A moving coil presses the bonding tool of a wire bonder on the work. Coil and damper hang beside the tail of the rocking head, and this part joins them to it.

Datum: the front one of two M3 threads in the tail's top face. Sizes are to the left and to the rear.

- The second thread is 7 mm behind. The top face reaches from 3.5 mm right to 13.5 mm left, and from 3.5 mm ahead to 10.5 mm behind.
- Coil former: Ø10 seat with an M3 thread, 37.5 left, 32.5 behind.
- Damper rod: Ø5 seat with an M3 thread, 64.5 left, 32.5 behind.
- Both seats are level with the tail's top and hang below the part.
- A Ø20 counterweight, 7.5 left, begins 21.5 behind and stands 3 mm above the tail's top.
- The coil pushes up with 3.0 N. It has as little as 0.2 mm of air in its gap, above a strong magnet.
- 150 a year.

Tail, coil and damper all end at one level, so a flat plate joins them without bends or spacers. It is laser-cut from 3 mm 6061, tumbled and anodised. Steel would be drawn to the magnet below, and that pull would take away from the bond force.

The outline is an angled arm. It keeps 7 mm to the side of the counterweight, which stands as high as the plate's top, and a slanting front edge leads to the damper.

Stiffness matters more than strength, as the coil has little air round it. Taken as a strip 17 mm wide and 47 mm long from screws to coil, the plate bends 3.0 x 47³ / (3 x 69,000 x 38) = 0.04 mm. That only lifts the coil along its gap. The plate's end also tilts by 3.0 x 47² / (2 x 69,000 x 38) = 0.0013, which moves the coil's lower end, 32 mm below the plate, 0.04 mm sideways: a fifth of the 0.2 mm of air.

All four holes are 3.4 mm for M3 screws. Their 0.2 mm of play to each side lets the coil be centred in its gap before the screws are tightened.

CAD program (build123d, mm):

```python
"""Coil plate.

The origin is the tip of the bonding tool (the wedge), with x to the right, y to the rear and z up.
The brief's datum, the front thread in the tail's top, is at (-17.5, 194.5, 36).
"""

import math
from collections import namedtuple
from build123d import *

UP = (0, 0, 1)
RIGHT = (1, 0, 0)
BACK = (0, 1, 0)
HERE = Location()
CUT = Mode.SUBTRACT
Screws = namedtuple("Screws", "standard d length places frame", defaults=[HERE])  # places: under the heads, in frame


def at(x, y, z, way=UP):
    """A place whose z axis points along way."""
    return Location(Plane((x, y, z), x_dir=BACK if abs(way[0]) == 1 else RIGHT if way[0] == 0 else None, z_dir=way))


CLEARANCE = {1.6: 1.8, 2: 2.4, 2.2: 2.5, 2.5: 2.9, 2.9: 3.4, 3: 3.4, 3.5: 3.9, 4: 4.5, 4.2: 4.8, 5: 5.5, 6: 6.6, 8: 9}
BOND_Y, BOND_Z = -12, 232.5  # where the wedge lands
PIVOT = (150, BOND_Z)
Z_TRAVEL, LEVER = 12.7, PIVOT[0] - BOND_Y
OVERTRAVEL = 0.5  # the drive goes on this far when the wedge has landed
HEAD_LIFT, LINK_SWING = [math.degrees(math.asin(travel / LEVER)) for travel in (Z_TRAVEL, Z_TRAVEL + OVERTRAVEL)]
HEAD = Pos(0, *PIVOT) * Rot(-HEAD_LIFT, 0, 0) * Pos(0, -LEVER, 0)
ARM_RIGHT = -14
TAIL_STEP = 191
TAIL_END = 205
TAIL_TOP = 36
COIL_X, COIL_Y, DASHPOT_X, COIL_PLATE_T = -55, 227, -82, 3
COIL_PLATE_SCREWS = Screws("ISO4762", 3, 10, [at(-17.5, y, TAIL_TOP + COIL_PLATE_T) for y in (TAIL_STEP + 3.5, TAIL_END - 3.5)], HEAD)
COIL_SCREWS = Screws("ISO4762", 3, 8, [at(x, COIL_Y, TAIL_TOP + COIL_PLATE_T) for x in (COIL_X, DASHPOT_X)], HEAD)


def outline(points):
    """A face through corners (u, v) or (u, v, radius)."""
    with BuildSketch() as sketch:
        turn = sum(a[0] * b[1] - b[0] * a[1] for a, b in zip(points, [*points[1:], points[0]]))
        Polygon(*[p[:2] for p in (points if turn > 0 else points[::-1])], align=None)
        for u, v, radius in (p for p in points if len(p) == 3 and p[2] > 0):
            fillet(sketch.vertices().sort_by_distance((u, v, 0))[0], radius)
    return sketch.face()


def across(axis, value):
    """The sketch plane square to an axis: X takes (y, z), Y takes (x, z), Z takes (x, y)."""
    return {"X": Plane.YZ.offset(value), "Y": Plane.XZ.offset(-value), "Z": Plane.XY.offset(value)}[axis]


def slab(axis, start, end, points, mode=Mode.ADD):
    """Extrudes an outline along an axis."""
    extrude(across(axis, start) * outline(points), amount=end - start, dir={"X": RIGHT, "Y": BACK, "Z": UP}[axis], mode=mode)


def boss(places, d, start, end, mode=Mode.ADD):
    """Cylinders between two heights on the z axis of each place."""
    with Locations(*[place * Pos(0, 0, (start + end) / 2) for place in (places if isinstance(places, list) else [places])]):
        Cylinder(d / 2, abs(end - start), mode=mode)


def bore(places, d, start, end):
    boss(places, d, start, end, CUT)


def seats(screws, piece):
    """The screws' places as a piece sees them; piece is its own place, if that isn't the screws' frame."""
    return [place if piece is None else piece.inverse() * screws.frame * place for place in screws.places]


def cleared(screws, piece=None, sunk=0, depth=0):
    """Clearance holes for these screws, with their countersinks, or with counterbores as deep as sunk."""
    places = seats(screws, piece)
    bore(places, CLEARANCE[screws.d], 0, -(depth or screws.length))
    if screws.standard == "ISO10642":
        with Locations(*[place * Pos(0, 0, -0.31 * screws.d) for place in places]):
            Cone(screws.d / 2, 1.12 * screws.d, 0.62 * screws.d, mode=CUT)
    if sunk:
        bore(places, 2 * screws.d + (0.7 if screws.standard == "TAPPING" else 0.5 if screws.d < 4 else 0 if screws.d < 6 else -1), 0, sunk)


with BuildPart() as plate:
    slab("Z", TAIL_TOP, TAIL_TOP + COIL_PLATE_T, [(ARM_RIGHT + 0.5, TAIL_STEP - 1.5, 2), (ARM_RIGHT + 0.5, TAIL_END + 1.5, 2), (-42, TAIL_END + 1.5, 5), (-42, COIL_Y + 9, 5), (DASHPOT_X - 5, COIL_Y + 9, 4),
                                                  (DASHPOT_X - 5, COIL_Y - 6, 4), (-48, TAIL_STEP - 1.5, 5)])
    cleared(COIL_PLATE_SCREWS)
    cleared(COIL_SCREWS)

result = plate.part
```
